Right half of a toy's gearbox. Datum: the joint with the cover is x 0, right is negative; y back from the robot's axis; z above the floor.

- Motor: a can 20.1 mm across, 15.1 over its upper and lower flats, 25 long, of which the last 5 is an end cap 0.5 mm smaller all round; front at x 1.4, axis y 3.6, z 128.3. Its pinion meshes at 10.7 mm centres.
- Four 2 mm gear pins (y, z), with the gear's right face and the pin's end: (3.6, 117.6) 3.1, −1; (−6.1, 113.1) 0.1, −3; (0, 104.3) −2.9, −6; (10.2, 87.7) −8.9, −11.
- Two nylon crank journals, 5 mm, from x −7.2 outward, at y ±8.84, z 98.3; their 2.4 mm shafts go in first.
- Waist journal, 8.4 mm, at y 0, z 84.4.
- Two ring posts at y ±23.6, top z 80, on a deck at z 74.
- A moving plate outside x −12.4, up to z 108.6.
- Three cover screws, 2.2 by 9.5 mm, that reach x −7.9 (y, z): (−13.5, 83); (13.6, 110); (−13, 128).
- Two torso pegs, 3.6 mm, that enter the front and back walls along y at x 0, z 101.5.
- A switch behind the case, its inner face at y 25.8, from z 89.2 to 94.8.

Each crank journal takes up to 87 N. Greased; 200,000 a year.

One end of every shaft sits in this piece, so a single moulding holds the centres better than an assembly would. Acetal lets nylon journals run straight in its bores. The worst load is 87 N on 5 by 5 mm, or 3.5 MPa, so no bushes are needed.

The case is a tray with a 1.6 mm floor and a 1.4 mm rim, ending at x −12.2, just inside the moving plate. A boss for each gear pin stops 0.2 mm short of its gear.

Each crank bore has a web with a 2.7 mm hole. It keeps the 2.4 mm shaft in mesh until the journal is pushed in from outside. Small holes 4.9 mm above the crank axes admit setting pins, which time the two cranks.

The motor lies in a cup that opens into the tray and runs out through the floor to x −25.2, 10 mm above the moving plate. Crush ribs tighten toward its bottom, to about 0.08 mm of squeeze a side where the can meets its end cap, and so hold the pinion at its centre distance. Slots in the cup's end pass the terminals.

The part in FreeCAD (millimetres):

```python
"""Gearbox case."""

import math
import FreeCAD as App
import Part
from FreeCAD import Vector

WALL = 1.6
DRAFT = 1
FINE_DRAFT = 0.6  # ribs, bores and long posts
PLAY, LEAD_IN = 0.2, 0.3
PILOT, CLEAR, BOSS, WELL = 1.75, 2.5, 4.6, 4.8
PIN_D = 2
DECK_TOP = 74
TORSO_PEG_Z = 101.5
TORSO_PEG_D = 3.6
SWITCH_Y = 30.8
SWITCH_Z = 92
SWITCH_BODY = (11, 5.6, 5)
SHOULDER_Z = 98.3
WHEEL_TEETH = 32
PINION_TEETH = 10
CENTRES, WHEEL_W, GEAR_W, LAYER, FIRST_LAYER = 10.7, 2.4, 5.8, 3, 8.9
CASE_X, CASE_Y, CASE_TOP, CASE_RIM, GEAR_PIN, BEARING_X = 12.2, 20.6, 138.2, 1.4, 12, (6.1, 7)
CASE_SCREWS = [(-13.5, 83), (13.6, 110), (-13, 128)]
FOOT_Y, FOOT_Z = 23.6, 80
CRANK_JOURNAL = 5
SHAFT_D = 2.4
TIMING_R = 4.9
TIMING_D = 1.6
CRANK_Y = CENTRES * math.sin(math.pi * 13 / (WHEEL_TEETH + PINION_TEETH))  # 13 pitches apart, so that both cranks stand alike
WAIST_AXIS = (0, 84.4)
WAIST_JOURNAL = 8.4
MOTOR_D = 20.1
MOTOR_FLATS = 15.1
MOTOR_L = 25
MOTOR_FRONT = 1.4
MOTOR_TAB = 6.6


def sin(degrees):
    return math.sin(math.radians(degrees))


def cos(degrees):
    return math.cos(math.radians(degrees))


def tan(degrees):
    return math.tan(math.radians(degrees))


def next_axis(axis, angle):
    return (axis[0] + CENTRES * cos(angle), axis[1] + CENTRES * sin(angle))


def between_axes(a, b):
    """The axis that meshes with both a and b, to the left of the line from a to b."""
    span, heading = math.dist(a, b), math.degrees(math.atan2(b[1] - a[1], b[0] - a[0]))
    return next_axis(a, heading + math.degrees(math.acos(span / 2 / CENTRES)))


FRONT_CRANK, REAR_CRANK = (-CRANK_Y, SHOULDER_Z), (CRANK_Y, SHOULDER_Z)
CLUTCH_AXIS = between_axes(FRONT_CRANK, REAR_CRANK)
SECOND_AXIS = next_axis(CLUTCH_AXIS, 125)
FIRST_AXIS = next_axis(SECOND_AXIS, 25)
MOTOR_AXIS = next_axis(FIRST_AXIS, 90)
IDLER_AXIS = between_axes(REAR_CRANK, WAIST_AXIS)
PINNED_GEARS = [(FIRST_AXIS, 0), (SECOND_AXIS, 1), (CLUTCH_AXIS, 2), (IDLER_AXIS, 4)]  # axis, layer
X, Y, Z = Vector(1, 0, 0), Vector(0, 1, 0), Vector(0, 0, 1)


def rod(at, way, d, length, draft=0):
    """A round body from at along way, which narrows by its draft."""
    if draft:
        return Part.makeCone(d / 2, d / 2 - length * tan(draft), length, Vector(*at), way)
    return Part.makeCylinder(d / 2, length, Vector(*at), way)


def pilot(at, way, depth):
    """The hole in which a screw forms its thread."""
    return rod(at, way, PILOT, depth, FINE_DRAFT)


def lead_in(at, way, d):
    """The chamfer at the mouth of a bore."""
    return rod(at, way, d + 2 * LEAD_IN, LEAD_IN + 0.1, 45)


def oblong(x, u, v, radius=0):
    """A rectangle across the x axis, u wide in y and v high in z, with rounded corners."""
    (a, b), (c, d) = u, v
    if not radius:
        return Part.makePolygon([Vector(x, a, c), Vector(x, b, c), Vector(x, b, d), Vector(x, a, d), Vector(x, a, c)])
    r, m = radius, radius * (1 - cos(45))
    corners = [
        (Vector(x, b - r, c), Vector(x, b - m, c + m), Vector(x, b, c + r)),
        (Vector(x, b, d - r), Vector(x, b - m, d - m), Vector(x, b - r, d)),
        (Vector(x, a + r, d), Vector(x, a + m, d - m), Vector(x, a, d - r)),
        (Vector(x, a, c + r), Vector(x, a + m, c + m), Vector(x, a + r, c)),
    ]
    edges = []
    for i in range(4):
        edges.append(Part.LineSegment(corners[i - 1][2], corners[i][0]).toShape())
        edges.append(Part.Arc(*corners[i]).toShape())
    return Part.Wire(edges)


def prism(u, v, start, end, draft=0, radius=0):
    """An oblong from x = start to x = end; it narrows by its draft on the way."""
    first = oblong(start, u, v, radius)
    if not draft:
        return Part.Face(first).extrude(X * (end - start))
    inset = abs(end - start) * tan(draft)
    last = oblong(end, (u[0] + inset, u[1] - inset), (v[0] + inset, v[1] - inset), radius - inset if radius else 0)
    return Part.makeLoft([first, last], True, True)


def layer_x(layer):
    """Where the wheel of that layer begins; the train steps from the left wall to the right one."""
    return FIRST_LAYER - layer * LAYER


def motor_outline(x, extra=0):
    r, h = MOTOR_D / 2 + extra, MOTOR_FLATS / 2 + extra
    w = math.sqrt(r**2 - h**2)
    return Part.Wire([
        Part.LineSegment(Vector(x, w, h), Vector(x, -w, h)).toShape(),
        Part.Arc(Vector(x, -w, h), Vector(x, -r, 0), Vector(x, -w, -h)).toShape(),
        Part.LineSegment(Vector(x, -w, -h), Vector(x, w, -h)).toShape(),
        Part.Arc(Vector(x, w, -h), Vector(x, r, 0), Vector(x, w, h)).toShape(),
    ])


def motor_prism(extra, start, end, draft):
    """The motor's outline from x = start to x = end; it narrows by its draft on the way."""
    inset = abs(end - start) * tan(draft)
    return Part.makeLoft([motor_outline(start, extra), motor_outline(end, extra - inset)], True, True)


def case_prism(end, inset=0):
    u, v = (-CASE_Y + inset, CASE_Y - inset), (DECK_TOP + inset, CASE_TOP - inset)
    return prism(u, v, 0, end, FINE_DRAFT, 6 - inset)


def gearbox_half(side):
    """A tray with the bosses that carry the gear pins and crankshafts; side 1 is the left one."""
    way, floor = X * side, side * (CASE_X - WALL)
    pads, bores = [], []
    for end in (-1, 1):
        pads.append(prism(sorted((end * (CASE_Y - 1), end * (FOOT_Y + 3))), (FOOT_Z, FOOT_Z + 2), 0, side * 4, DRAFT))
        bores.append(rod((0, end * FOOT_Y, FOOT_Z - 1), Z, CLEAR, 4))
    pads.append(prism((CASE_Y - 1, SWITCH_Y - SWITCH_BODY[2]), (SWITCH_Z + 1.2, SWITCH_Z + 2.6), 0, side * 5.4, FINE_DRAFT))  # backs the switch
    bores.append(rod((0, FOOT_Y, SWITCH_Z), Z, WELL + 1, 4))  # lets the driver reach the foot's screw
    half = case_prism(side * CASE_X).fuse(pads).removeSplitter()
    half = half.cut(bores).cut(case_prism(floor, CASE_RIM))
    half = half.cut(rod((0, -CASE_Y - 1, TORSO_PEG_Z), Y, TORSO_PEG_D + 0.15, 2 * CASE_Y + 2))

    pegs, bores = [], []
    for axis, layer in PINNED_GEARS:
        tip = layer_x(layer) + PLAY if side > 0 else layer_x(layer) - GEAR_W - PLAY
        pegs.append(rod((tip, *axis), way, 3.85, abs(floor - tip), -FINE_DRAFT))
    for axis in (FRONT_CRANK, REAR_CRANK):
        pegs.append(rod((side * BEARING_X[0], *axis), way, CRANK_JOURNAL + 2.6, abs(floor) - BEARING_X[0], -DRAFT))
        bores.append(rod((side * CASE_X, *axis), -way, CRANK_JOURNAL + 0.05, CASE_X - BEARING_X[1], 0.5))
        bores.append(rod((side * CASE_X, *axis), -way, SHAFT_D + 0.3, CASE_X))  # keeps the shaft in mesh until its journals are in
        bores.append(lead_in((side * BEARING_X[0], *axis), way, SHAFT_D + 0.3))
        bores.append(lead_in((side * CASE_X, *axis), -way, CRANK_JOURNAL + 0.05))
    half = half.fuse(pegs).removeSplitter()
    for tool in bores:
        half = half.cut(tool)
    return half


def pin_middle(layer):
    """A gear's pin lies about its gear, as far as the walls allow."""
    limit = CASE_X - 1.2 - GEAR_PIN / 2
    return max(-limit, min(limit, layer_x(layer) - GEAR_W / 2))


def pin_bores(side):
    bores = []
    for axis, layer in PINNED_GEARS:
        bores.append(rod((pin_middle(layer), *axis), X * side, PIN_D + 0.05, GEAR_PIN / 2 + 0.1))
        solid = CASE_X - side * pin_middle(layer) - GEAR_PIN / 2 - 1.2
        if solid > 1:  # cores the boss from outside
            bores.append(rod((side * CASE_X, *axis), X * -side, PIN_D, solid, FINE_DRAFT))
    return bores


floor, back, at_motor = -CASE_X + WALL, MOTOR_FRONT - MOTOR_L, Vector(0, *MOTOR_AXIS)
case = gearbox_half(-1)
for end in (-1, back - WALL):  # drafted both ways from the parting at the floor
    case = case.fuse(motor_prism(1.9, floor, end, FINE_DRAFT).translated(at_motor)).removeSplitter()
case = case.cut(motor_prism(0.35, 0, back, FINE_DRAFT).translated(at_motor))

ribs = []
for side in (-1, 1):  # crush ribs, which hold the pinion at its centre distance
    ribs.append(prism(sorted(side * (MOTOR_D / 2 + u) for u in (0.07, 1)), (-0.6, 0.6), -1, back, -0.5).translated(at_motor))
    ribs.append(prism((-0.6, 0.6), sorted(side * (MOTOR_FLATS / 2 + v) for v in (0.07, 1)), -1, back, -0.5).translated(at_motor))
case = case.fuse(ribs).removeSplitter()

bores = [rod((back, *MOTOR_AXIS), -X, 6.3, WALL)]
for y in (-MOTOR_TAB, MOTOR_TAB):
    bores.append(prism((y - 1.3, y + 1.3), (-2, 2), back, back - WALL, radius=0.5).translated(at_motor))
bores += pin_bores(-1)
for tool in bores:
    case = case.cut(tool)

case = case.fuse(rod((layer_x(5) - WHEEL_W - PLAY, *WAIST_AXIS), -X, WAIST_JOURNAL + 2.6, 2, -DRAFT)).removeSplitter()
case = case.cut(rod((layer_x(5) - WHEEL_W, *WAIST_AXIS), -X, WAIST_JOURNAL + 0.14, 4, 0.5))
for y, z in (FRONT_CRANK, REAR_CRANK):  # for the setting pins
    case = case.cut(rod((-CASE_X, y, z + TIMING_R), X, TIMING_D, WALL))
for spot in CASE_SCREWS:
    case = case.fuse(rod((0, *spot), -X, BOSS, -floor, -FINE_DRAFT)).removeSplitter()
    case = case.cut(pilot((0, *spot), -X, 9.5))

result = case.removeSplitter()
Part.show(result)
```
